The laser beam of a robot's welding head comes down onto one mirror, runs 48 mm to the right onto a second and leaves downward, and this housing holds the optics in line and keeps dust and spatter out. From the first mirror's centre, lens blocks of 50 × 46 mm mount above it and below the second mirror, each on four M3 screws, a camera looks down through a Ø16 way above the second mirror, and a 77 mm square keypad with a 64 × 62 mm board behind it sits in front, centred 9.5 mm right and 8.5 mm up. A rear plate 43 mm behind the beam carries the scanners and a 42 × 66 mm circuit board centred 42 mm to the left, stray light heats the right side, where water at 4 bar is on hand through M5 fittings, and 200 housings are needed a year. The head's cable plugs into an M12 × 1.5 socket on top, 55 mm left of the first mirror's centre and 4 mm behind it. Purge air enters on top through an M5 fitting, 49 mm left and 26 mm in front, and a lamp's lead leaves below through a Ø5 hole, 13 mm right and 25 mm in front.

The lens blocks must stay in line while the housing warms, so it is one piece of 6061, hollowed from the rear. A folded box would be too thin for the threads and the cooling water.

Outside it is 150 × 104 × 88 mm, inside 129 × 80 × 75 mm with corners of R 11 for a Ø20 cutter. Top and bottom are 12 mm thick, so the lens blocks' M3 threads end blind and can't leak. The front is 13 mm, which takes a recess for the keypad and a window for its board. The left wall is 7 mm.

The right wall is 14 mm because the cooling water runs in it. A 6.75 mm hole is drilled up from below and plugged, and two M5 ports 39 mm apart open into it. About 2.6 mm of metal remains between water and optics.

O-ring grooves run round the rear opening and the keypad window. Two dowels place the rear plate, so the mirrors come back to the beam after service.

CAD program (CadQuery, mm):

```python
"""Head box. The first mirror's centre is at (-63, -108, -26); x runs right, y to the rear and z up."""

import math
import cadquery as cq

POINT = 0.3  # a drill's cone, in diameters
RING_DEPTH, RING_WIDTH = 0.78, 1.35  # of an O-ring's groove, in cords
THROUGH = 0.2  # beyond the wall
THREAD = {3: 0.5, 4: 0.7, 5: 0.8, 8: 1.25}


def ring(circle, count):
    angles = [2 * math.pi * k / count for k in range(count)]
    return [(circle / 2 * math.cos(a), circle / 2 * math.sin(a)) for a in angles]


def grid(w, h, about=(0, 0)):
    return [(about[0] + i * w / 2, about[1] + j * h / 2) for i in (-1, 1) for j in (-1, 1)]


def rounded_box(w, h, r, at, y, depth):
    """A block with rounded corners that goes forward from y, or to the rear if the depth is negative."""
    return cq.Workplane("XZ", origin=(at[0], y, at[1])).rect(w, h).extrude(depth).edges("|Y").fillet(r)


def groove(size, r, land, cord, at, y, way):
    """The groove for an O-ring in a flat face, around an opening."""
    outer, inner = (
        rounded_box(size[0] + 2 * out, size[1] + 2 * out, r + out, at, y, way * RING_DEPTH * cord)
        for out in (land + RING_WIDTH * cord / 2, land - RING_WIDTH * cord / 2)
    )
    return outer.cut(inner)


def turned(face, points, profile):
    """Revolves a profile of (radius, height) about the face's normal, at each point."""
    tool = cq.Workplane("XZ").polyline(profile).close().revolve(360, (0, 0, 0), (0, 1, 0)).val()
    return face.pushPoints(points).eachpoint(lambda loc: tool.moved(loc), True)


def drilled(face, way, points, d, depth):
    """Blind holes; way is 1 along the workplane's normal and -1 against it."""
    r = d / 2
    return turned(face, points, [(0, 0), (r, 0), (r, way * depth), (0, way * (depth + d * POINT))])


def tapped(face, way, points, size, length, grip):
    """Blind threads for screws; grip is what lies between the head and the thread."""
    pitch = THREAD[size]
    depth = length - grip + 1.5 * pitch + 0.5
    r, core, floor = size / 2, (size - pitch) / 2, depth + 2 * pitch
    return turned(face, points, [
        (0, 0),
        (r, 0),
        (r, way * depth),
        (core, way * depth),
        (core, way * floor),
        (0, way * (floor + 2 * core * POINT)),
    ])


PANEL_THREAD = 12
ADAPTER_Y = -47
ADAPTER_T = 10
HEAD_LEFT, HEAD_RIGHT, HEAD_FRONT, HEAD_TOP, HEAD_BOTTOM = -135, 15, -153, 28, -76
BACK_T, HEAD_DECK, HEAD_WALL, SIDE_WALL, COOLED_WALL, HEAD_EDGE, HEAD_CHAMFER = 8, 12, 13, 7, 14, 1, 0.8
BACK_Y = ADAPTER_Y - ADAPTER_T
HEAD_BACK = BACK_Y - BACK_T
HEAD_MIDDLE = ((HEAD_LEFT + HEAD_RIGHT) / 2, (HEAD_TOP + HEAD_BOTTOM) / 2)
# patterns of screws: points, size, length, grip
BACK_BOLTS = ([(x, z) for x in (-126, -72, -8) for z in (HEAD_TOP - 5, HEAD_BOTTOM + 5)], 4, 12, 3.5)
BACK_PINS, BACK_PIN_D, BACK_PIN_L = [(-99, HEAD_TOP - 5), (-40, HEAD_BOTTOM + 5)], 4, 10
CHAMBER, CHAMBER_R = (HEAD_RIGHT - HEAD_LEFT - SIDE_WALL - COOLED_WALL, HEAD_TOP - HEAD_BOTTOM - 2 * HEAD_DECK), 11
CHAMBER_AT, CHAMBER_LAND = (HEAD_LEFT + SIDE_WALL + CHAMBER[0] / 2, HEAD_MIDDLE[1]), 2.4
BEAM_Y = -108
COLLIMATOR_X = -63
FOCUS_X = -15
BEAM_BORE = 24  # for a beam of 15
OPTICS_BOLTS = (grid(42, 21, (0, 1.5)), 3, 40, 35)
PORT_D = 5
PORT_L = 4
COLUMN_BORE = 16
COLUMN_BOLTS = (ring(27, 4), 3, 16, 11)
KEYPAD_AT = (-53.5, -17.5)
KEYPAD_W = 77
KEYPAD_T = 3
OVERLAY_T = 0.125
SPACER_T = 0.5
KEYPAD_DEEP = KEYPAD_T + SPACER_T + OVERLAY_T + 0.1
KEYPAD_BOARD, KEYPAD_BOARD_R, KEYPAD_PLAY = (64, 62), 9, 1
KEYPAD_WINDOW, KEYPAD_WINDOW_R = tuple(v + 2 * KEYPAD_PLAY for v in KEYPAD_BOARD), KEYPAD_BOARD_R + KEYPAD_PLAY
PANEL_BOLTS = (grid(68, 68), 3, 8, KEYPAD_T)
KEYPAD_SEAT = HEAD_FRONT + KEYPAD_DEEP
WATER_X, WATER_Y, WATER_PORTS = 7, -77, (-13, -52)
WATER_PLUG = ([(WATER_X, WATER_Y)], 8, 8, 0)
SIDE_PLUGS = ([(-131, 9), (-99, 10), (-98, -29)], 3, 6, 0)
HEAD_GLAND, PURGE_AT = (-118, -104), (-112, -134)
LAMP_WAY, LAMP_WAY_D = (-50, -133), 5  # for a grommet

back = cq.Workplane("XZ", origin=(0, HEAD_BACK, 0))
seat = cq.Workplane("XZ", origin=(KEYPAD_AT[0], KEYPAD_SEAT, KEYPAD_AT[1]))
top = cq.Workplane("XY", origin=(0, 0, HEAD_TOP))
collimator_top = cq.Workplane("XY", origin=(COLLIMATOR_X, BEAM_Y, HEAD_TOP))
focus_top = cq.Workplane("XY", origin=(FOCUS_X, BEAM_Y, HEAD_TOP))
bottom = cq.Workplane("XY", origin=(0, 0, HEAD_BOTTOM))
focus_bottom = cq.Workplane("XY", origin=(FOCUS_X, BEAM_Y, HEAD_BOTTOM))
right = cq.Workplane("YZ", origin=(HEAD_RIGHT, 0, 0))

box = (
    rounded_box(HEAD_RIGHT - HEAD_LEFT, HEAD_TOP - HEAD_BOTTOM, HEAD_EDGE, HEAD_MIDDLE, HEAD_BACK, HEAD_BACK - HEAD_FRONT)
    .faces("<Y")
    .edges()
    .chamfer(HEAD_CHAMFER)
)

# chamber and back face
box = (
    box.cut(rounded_box(*CHAMBER, CHAMBER_R, CHAMBER_AT, HEAD_BACK, HEAD_BACK - HEAD_FRONT - HEAD_WALL))
    .cut(groove(CHAMBER, CHAMBER_R, CHAMBER_LAND, 1.5, CHAMBER_AT, HEAD_BACK, 1))
    .cut(tapped(back, 1, *BACK_BOLTS))
    .cut(drilled(back, 1, BACK_PINS, BACK_PIN_D, BACK_PIN_L / 2 + 0.5))
)

# keypad's seat and window
box = (
    box.cut(rounded_box(KEYPAD_W + 0.6, KEYPAD_W + 0.6, 2.7, KEYPAD_AT, HEAD_FRONT, -KEYPAD_DEEP))
    .cut(rounded_box(*KEYPAD_WINDOW, KEYPAD_WINDOW_R, KEYPAD_AT, KEYPAD_SEAT, -(HEAD_WALL - KEYPAD_DEEP + THROUGH)))
    .cut(groove(KEYPAD_WINDOW, KEYPAD_WINDOW_R, CHAMBER_LAND, 1.5, KEYPAD_AT, KEYPAD_SEAT, -1))
    .cut(tapped(seat, -1, *PANEL_BOLTS))
)

# top
box = (
    box.cut(collimator_top.circle((BEAM_BORE + 1) / 2).extrude(-(HEAD_DECK + THROUGH)))
    .cut(focus_top.circle(COLUMN_BORE / 2).extrude(-(HEAD_DECK + 4 + THROUGH)))
    .cut(tapped(collimator_top, -1, *OPTICS_BOLTS))
    .cut(tapped(focus_top, -1, *COLUMN_BOLTS))
    .cut(top.pushPoints([HEAD_GLAND]).circle(PANEL_THREAD / 2).extrude(-(HEAD_DECK + THROUGH)))
    .cut(top.pushPoints([PURGE_AT]).circle(PORT_D / 2).extrude(-(HEAD_DECK + THROUGH)))
)

# bottom
box = (
    box.cut(focus_bottom.circle((BEAM_BORE + 1) / 2).extrude(HEAD_DECK + 7 + THROUGH))
    .cut(tapped(focus_bottom, 1, *OPTICS_BOLTS))
    .cut(bottom.pushPoints([LAMP_WAY]).circle(LAMP_WAY_D / 2).extrude(HEAD_DECK + THROUGH))
    .cut(tapped(bottom, 1, *WATER_PLUG))
    .cut(drilled(bottom, 1, [(WATER_X, WATER_Y)], 8 - THREAD[8], 67))
)

# right side
box = (
    box.cut(right.pushPoints([(WATER_Y, z) for z in WATER_PORTS]).circle(PORT_D / 2).extrude(-(PORT_L + 1 + THROUGH)))
    .cut(tapped(right, -1, *SIDE_PLUGS))
)

result = box
```
